To find a robot axis's zero, a probe presses a sprung pin onto the next link and feels for a mark as the axis creeps past. This part is that mark. Datum: its outer face.

- Seat: a reamed hole 8 H7 in aluminium or steel, 5 to 8 mm deep; the part may stand up to 3 mm proud.
- Pin: 4 mm across, hardened, with a 90° point blunted to a 1 mm flat. It rests 2 mm above the datum and can travel at least 5 mm.
- Pin force: a return spring lifts the pin with 5 N when it is in the mark. The probe presses against that, and what it presses beyond 5 N bears on the mark, sliding across it at every zeroing.
- The mark must stay exact for the robot's life and can't be painted; grinding dust and damp reach it.
- Seven for each robot, 7,000 a year; two of them serve an axis without a pin and are lined up with a rule.

A groove cut straight into an aluminium casting would wear under a hardened pin, so the mark is a separate plug. Stainless 420 can be hardened and stays free of rust without paint.

The plug is 8 mm long and ground to 8.03 mm for a press fit. A 90° groove, 2 mm deep, runs right across its face and matches the pin's point. At the face it is 4 mm wide, the pin's own diameter. The blunt tip stops 0.5 mm above the groove's root, so the pin settles on both flanks and finds the middle. That takes 2 + 1.5 = 3.5 mm of travel, within the pin's 5 mm. The plug is turned from bar, notched, hardened, then ground.

The part in CadQuery (millimetres):

```python
"""Zeroing notch."""

import cadquery as cq

LEAD_IN = 0.6  # chamfer on seats, spigots and shaft ends
TIGHT = 0.02
NOTCH_D, NOTCH_H, NOTCH_DEPTH = 8, 8, 2

notch = (
    cq.Workplane("XY")
    .circle((NOTCH_D + 1.5 * TIGHT) / 2)
    .extrude(-NOTCH_H)
    .faces("|Z")
    .edges()
    .chamfer(LEAD_IN)
)
notch = notch.cut(
    cq.Workplane("YZ")
    .polyline([(0, -NOTCH_DEPTH), (NOTCH_DEPTH + 1, 1), (-NOTCH_DEPTH - 1, 1)])
    .close()
    .extrude(NOTCH_D, both=True)
)

result = notch
```
